Rain must stay out of a robot's sensor head, whose underside this cover closes while it carries two cameras through 3 g jolts. Datum is the head's centre on the underside of its mounting plate: the plate is an octagon 300 × 266 mm, reaching 145 mm forward, with 140 mm wide tongues past both sides, and 4.2 mm thread-forming screws come down through it 135 mm to each side, 98 mm forward and 64 mm back. A 140 g pan-and-tilt camera hangs below the centre by an 84 mm flange with four 3.5 mm screws on a 70 mm circle; a 230 g stereo camera, 200 × 31 mm, sits upright on the front, centred 18 mm down, with nine 3.5 mm screws round it and two M4 from inside at ±40 mm. Both leads have plugs that need 18 mm holes, and 25 covers a year will do.

The shape is a deep tray with a sealed rim, a flat front and a dish underneath, and it would take a costly mould. At 25 a year it is printed in nylon powder, standing on its side, with walls of about 3 mm.

The top 43 mm has upright walls, which give the stereo camera a flat seat. Below that the sides taper into a round dish, where the other camera's flange sits in a 3 mm recess. The whole is 109 mm deep.

Water decides the details. The rim has a groove 6 mm wide and 2 mm deep for a 3 mm sponge gasket, with a land outside it that stops the squeeze. Every 3.5 mm screw goes into a boss 17 mm long with a 15 mm hole, so none of these holes breaks through. The two plug holes and the two M4 holes lie under the cameras' bases, which are bedded in elastic sealant.

Four blocks inside the rim take the plate's screws, and four 8 mm gussets reach out under its tongues.

The part in CadQuery (millimetres):

```python
"""Lower shell. x across, y to the rear, z up from the top of the 5 mm mounting plate: the brief's datum is at z = -5."""

import math
import cadquery as cq

CLEAR = {3: 3.4, 4: 4.5, 5: 5.5, 6: 6.6, 8: 9, 10: 11}  # clearance holes
PILOT = {3.5: 2.7, 4.2: 3.2}  # for thread-forming screws in nylon
WALL = 3  # printed shells
GASKET_SET = 2
GASKET_W = 6
HEAD_PLATE_T = 5
HEAD = [(-150, -107), (-150, 73), (-105, 121), (105, 121), (150, 73), (150, -107), (118, -145), (-118, -145)]
HEAD_SCREWS = [(s * 135, y) for s in (-1, 1) for y in (-98, 64)]
HEAD_DEPTH = 114
DISH_RECESS = 3
STEREO_DROP = 23
GIMBAL_SCREW_R = 35
STEREO_SCREWS = [(x, -20) for x in range(-90, 91, 45)] + [(x, z) for x in (-112, 112) for z in (0, 11)]
HEAD_RIB, RIB_REACH, GUSSET, GUSSET_Y = (14, 6), (-22, 9), (28, 36, 8), 40  # a rib at each front screw; two gussets under each of the plate's tongues
STEREO_SCREW = 40
HEAD_LAND = 2
SENSOR_HUB_X = 68
HUB_PORT = 11


def heading(a, b):
    length = math.dist(a, b)
    return (b[0] - a[0]) / length, (b[1] - a[1]) / length


def inset(points, by):
    """A clockwise outline moved inward, by one distance or by one for each side."""
    sides = list(zip(points, points[1:] + points[:1]))
    lines = []
    for (a, b), d in zip(sides, by if isinstance(by, list) else [by] * len(sides)):
        u, v = heading(a, b)
        lines.append(((a[0] + v * d, a[1] - u * d), (u, v)))
    corners = []
    for (p, (u, v)), (q, (s, t)) in zip(lines[-1:] + lines[:-1], lines):
        k = ((q[0] - p[0]) * t - (q[1] - p[1]) * s) / (u * t - v * s)
        corners.append((p[0] + k * u, p[1] + k * v))
    return corners


def blend(*levels):
    """A faceted loft through (outline, height) pairs."""
    wires = [cq.Wire.makePolygon([cq.Vector(x, y, z) for x, y in points], close=True) for points, z in levels]
    return cq.Workplane(obj=cq.Solid.makeLoft(wires, True))


def turned(*points):
    """A round piece from half its section: (radius, z)."""
    return cq.Workplane("XZ").polyline(points).close().revolve(360, (0, 0, 0), (0, 1, 0))


def head_band(start, end, depth):
    return (
        cq.Workplane("XY", origin=(0, 0, top))
        .polyline(inset(HEAD, start)).close()
        .polyline(inset(HEAD, end)).close()
        .extrude(-depth)
    )


top, waist, floor, bottom = -HEAD_PLATE_T, -48, -78, -HEAD_DEPTH
taper, side, (reach, drop, thick) = [24, 16, 12, 16, 24, 26, 30, 26], HEAD[4][0], GUSSET

rim = cq.Workplane("XY", origin=(0, 0, top))
dish_face = cq.Workplane("XY", origin=(0, 0, bottom + DISH_RECESS))
stereo_face = cq.Workplane("XZ", origin=(0, HEAD[-1][1], -STEREO_DROP))

# outside
part = blend((HEAD, top), (HEAD, waist), (inset(HEAD, taper), floor))
part = part.union(turned((0, floor), (102, floor), (96, bottom + 6), (90, bottom), (78, bottom),
                         (75, bottom + DISH_RECESS), (0, bottom + DISH_RECESS)))

# inside
part = part.cut(blend((inset(HEAD, WALL), top), (inset(HEAD, WALL), waist + 1),
                      (inset(HEAD, [t + WALL - 1 for t in taper]), floor + WALL)))
part = part.cut(turned((0, floor + WALL), (99, floor + WALL), (93, bottom + 8),
                       (90, bottom + DISH_RECESS + WALL), (0, bottom + DISH_RECESS + WALL)))

# screw blocks
blocks = [(s * 138.5, y) for s in (-1, 1) for _, y in HEAD_SCREWS[:2]]
part = part.union(rim.pushPoints(blocks).rect(19, 14).extrude(-14))

# ribs
(wide, proud), rib_y = HEAD_RIB, HEAD_SCREWS[0][1]
rib = (
    cq.Workplane("XY", origin=(0, 0, RIB_REACH[0]))
    .polyline([(side - 2, rib_y - wide / 2), (side - 2, rib_y + wide / 2), (side + 1, rib_y + wide / 2),
               (side + proud, rib_y + wide / 4), (side + proud, rib_y - wide / 4), (side + 1, rib_y - wide / 2)])
    .close()
    .extrude(top - RIB_REACH[0])
)
part = part.union(rib).union(rib.mirror("YZ"))

# gussets
for y in (-GUSSET_Y, GUSSET_Y):
    gusset = (
        cq.Workplane("XZ", origin=(0, y, 0))
        .polyline([(side - 1, top), (side + reach, top), (side + reach, top - 4), (side - 1, top - drop)])
        .close()
        .extrude(thick / 2, both=True)
    )
    part = part.union(gusset).union(gusset.mirror("YZ"))

# flange and rebate for the gasket
part = part.union(head_band(0, 2 * HEAD_LAND + GASKET_W, 4))
part = part.cut(head_band(HEAD_LAND, HEAD_LAND + GASKET_W, GASKET_SET))
part = part.cut(rim.pushPoints(HEAD_SCREWS).circle(PILOT[4.2] / 2).extrude(-14))

# blind screw bosses
part = part.union(dish_face.polarArray(GIMBAL_SCREW_R, 0, 360, 4).circle(4).extrude(17))
part = part.union(stereo_face.pushPoints(STEREO_SCREWS).circle(4).extrude(-17))
part = part.cut(dish_face.polarArray(GIMBAL_SCREW_R, 0, 360, 4).circle(PILOT[3.5] / 2).extrude(15))
part = part.cut(stereo_face.pushPoints(STEREO_SCREWS).circle(PILOT[3.5] / 2).extrude(-15))

part = part.cut(stereo_face.pushPoints([(STEREO_SCREW, 0), (-STEREO_SCREW, 0)]).circle(CLEAR[4] / 2).extrude(-WALL))

# for plugs
part = part.cut(dish_face.circle(9).extrude(WALL))
part = part.cut(stereo_face.pushPoints([(-SENSOR_HUB_X - HUB_PORT, 0)]).circle(9).extrude(-WALL))

result = part
```
